This beam carries the lift of a 15 kg spraying drone from its rotors into its body. Measured from the beam's middle, each end sits in a pinched socket of 28.1 mm bore that opens at x = ±300 and bottoms at ±340 mm, with an M3 screw from above at ±315 to set its angle. The body holds the beam in clamps of the same bore, 8 mm wide, at x = ±107 and ±132; a 3 mm dowel rises 1.5 mm into it from below at ±107. In the worst manoeuvre each end is pulled up with 196 N, acting at x = ±357. It works outdoors in pesticide mist, must be light, and 600 are needed a year.

Bending decides this part. At the inner clamp the moment is at most 196 N x 250 mm = 49 N m.

I saw it from carbon-epoxy tube, 28 mm outside and 680 mm long, so that it bottoms in both sockets. Most of its fibres run lengthwise, so that it bears 500 MPa or more, and the rest run round it, against splitting in the clamps. It weighs about 136 g and doesn't corrode. With a 1.5 mm wall, the section modulus at the dowel hole is about 690 mm³, which gives 71 MPa. But the lift stretches the tube's underside, where the dowel holes are, and the stress peaks at a hole's edge. Phenolic laminate tube costs less and is about 20 g lighter, but its peak would be about three times the plain tube's 62 MPa, or 190 MPa, against a strength of roughly 100 MPa: it could crack there in flight. Lengthwise carbon fibres raise the peak to as much as seven times, or 434 MPa, which this tube still bears. With a 1 mm wall the peak could reach about 620 MPa, which is too much. The margin at the holes is small, so the tube needs a load test.

All holes are drilled in a jig through one wall only. Those below, at ±107, are 3.4 mm for the 3 mm dowels, so that both enter despite small errors in their spacing. Those on top, at ±315, are 3.1 mm, a close fit on the M3 screws, because they square the ends. The holes and the sawn ends then get a thin coat of epoxy, because bare carbon corrodes the aluminium clamps and sockets where it touches them in the wet.

The model, in FreeCAD:

```python
"""Cross tube. The holes below centre it on two dowels; those on top take the screws that square the end sockets."""

import FreeCAD as App
import Part
from FreeCAD import Vector

MOTOR_X = 357
TUBE_D = 28
TUBE_WALL = 1.5  # carbon-epoxy, most fibres lengthwise
CLEAR_M3 = 3.4
DOWEL_M3 = 3.1
FRAME_TEE = dict(run=TUBE_D, stem=TUBE_D, band=33, width=42, shoulder=20, floor=17, length=57, pinches=(34, 49))
STEM_SCREW = 42  # inward from MOTOR_X, where the lift acts
CLAMP_XS = (107, 132)
CROSS_HALF = MOTOR_X - FRAME_TEE["floor"]
DOWEL_SPAN, STEM_SPAN = 2 * CLAMP_XS[0], 2 * (MOTOR_X - STEM_SCREW)

tube = Part.makeCylinder(TUBE_D / 2, 2 * CROSS_HALF)
tube = tube.cut(Part.makeCylinder(TUBE_D / 2 - TUBE_WALL, 2 * CROSS_HALF))
# lengthwise along x, with the seam at the side, clear of the holes
tube.Placement = App.Placement(Vector(-CROSS_HALF, 0, 0), App.Rotation(Vector(1, 1, 1), 120))

# FIXME: the diameters look swapped: the dowel holes have CLEAR_M3, the screw holes DOWEL_M3
holes = []
for x in (-DOWEL_SPAN / 2, DOWEL_SPAN / 2):
    holes.append(Part.makeCylinder(CLEAR_M3 / 2, TUBE_D, Vector(x, 0, -TUBE_D)))
for x in (-STEM_SPAN / 2, STEM_SPAN / 2):
    holes.append(Part.makeCylinder(DOWEL_M3 / 2, TUBE_D, Vector(x, 0, 0)))

result = tube.cut(holes)
Part.show(result)
```
